All lines enter our robot through one plate at the back of its base. Lay that plate out, for 300 robots a year.

Datum: the base's centre line and its mounting face. The opening runs from y = −135 to 135 and z = 35 to 192. M6 threads sit at y = ±150, z = 24, 112 and 203. A hood covers the plate from z = 222.

It carries two heavy connectors (bodies 105 × 30 and 78 × 30, flanges 140 × 44 and 113 × 44, M4 screws at 130 × 32 and 103 × 32), two air fittings and a grease fitting with M12 stems, and an M8 battery socket. A battery goes outside, where it can be changed, on M4 screws 76 apart. A 100 × 60 circuit board goes inside, on M3 screws at 90 × 50. Positions are yours. Plugs get pulled by hand.

Width is the tight direction. The two connector flanges take 253 mm of the 270 mm opening, so they sit side by side at z = 76 with 5.5 mm between them. Everything small goes above: the air fittings at y = ±116, the grease fitting at y = 58, the battery and its socket at z = 176, and the board behind the free area at y = −45.

The plate is 4 mm S235, 320 × 203 mm, and overlaps the opening on all sides. That thickness resists a pulled plug and takes M3 and M4 threads directly, so those screws need no loose nuts behind it. The M8 socket gets about three turns, enough for a light part.

The connector windows are 110 × 34 and 83 × 34, at least 2 mm clear of the bodies all round. Outline, windows and larger holes are laser-cut; the small holes are drilled and tapped.

The part in FreeCAD (millimetres):

```python
"""Connector panel, drawn flat: x is the brief's y, and y is its z. The face at z = 0 is outside; the one at z = 4 lies against the base."""

import FreeCAD as App
import Part
from FreeCAD import Vector


def box(x0, x1, y0, y1, r, low, high):
    """A block from low to high, with its upright edges rounded."""
    body = Part.makeBox(x1 - x0, y1 - y0, high - low, Vector(x0, y0, low))
    upright = [e for e in body.Edges if abs(e.Vertexes[0].Z - e.Vertexes[1].Z) > 1e-6]
    return body.makeFillet(r, upright)


def drum(x, y, d, low, high):
    """A cylinder about a place's z axis."""
    return Part.makeCylinder(d / 2, high - low, Vector(x, y, low))


def tapped(places, size):
    """Threads right through the sheet, at their nominal diameter."""
    return [(x, y, size) for x, y in places]


PANEL_SCREWS = [(y, z) for y in (-150, 150) for z in (24, 112, 203)]
# at, screws: between those of the housing, along it
CONNECTORS = {
    "Motor": ((-58, 76), 130),
    "Signal": ((74, 76), 103),
}


def socket_screws(screws):
    return [(y, z) for y in (-screws / 2, screws / 2) for z in (-16, 16)]


PANEL_T, AIR_PORTS, GREASE_PORT = 4, [(-116, 124), (116, 124)], (58, 128)  # the second air port is spare
BOARD_AT = (-45, 152)
BOARD_SCREWS = [(x, y) for x in (-45, 45) for y in (-25, 25)]
BATTERY_AT, BATTERY_SCREWS, BATTERY_SOCKET = (80, 176), (-38, 38), (22, 176)  # outside, under the hood, so that it is changed with the cabinet on
PANEL_CUTS = (tapped([(y + a, z + b) for (y, z), screws in CONNECTORS.values() for a, b in socket_screws(screws)], 4)
              + tapped([(BATTERY_AT[0] + a, BATTERY_AT[1]) for a in BATTERY_SCREWS], 4) + tapped([BATTERY_SOCKET], 8)
              + tapped([(BOARD_AT[0] + a, BOARD_AT[1] + b) for a, b in BOARD_SCREWS], 3))

windows = [box(y - length / 2 + 10, y + length / 2 - 10, z - 17, z + 17, 3, -1, PANEL_T + 1) for (y, z), length in CONNECTORS.values()]

holes = [(y, z, 6.6) for y, z in PANEL_SCREWS] + [(y, z, 12.5) for y, z in (*AIR_PORTS, GREASE_PORT)] + PANEL_CUTS

panel = box(-160, 160, 12, 215, 5, 0, PANEL_T)
result = panel.cut(windows + [drum(x, y, d, -1, PANEL_T + 1) for x, y, d in holes])
Part.show(result)
```
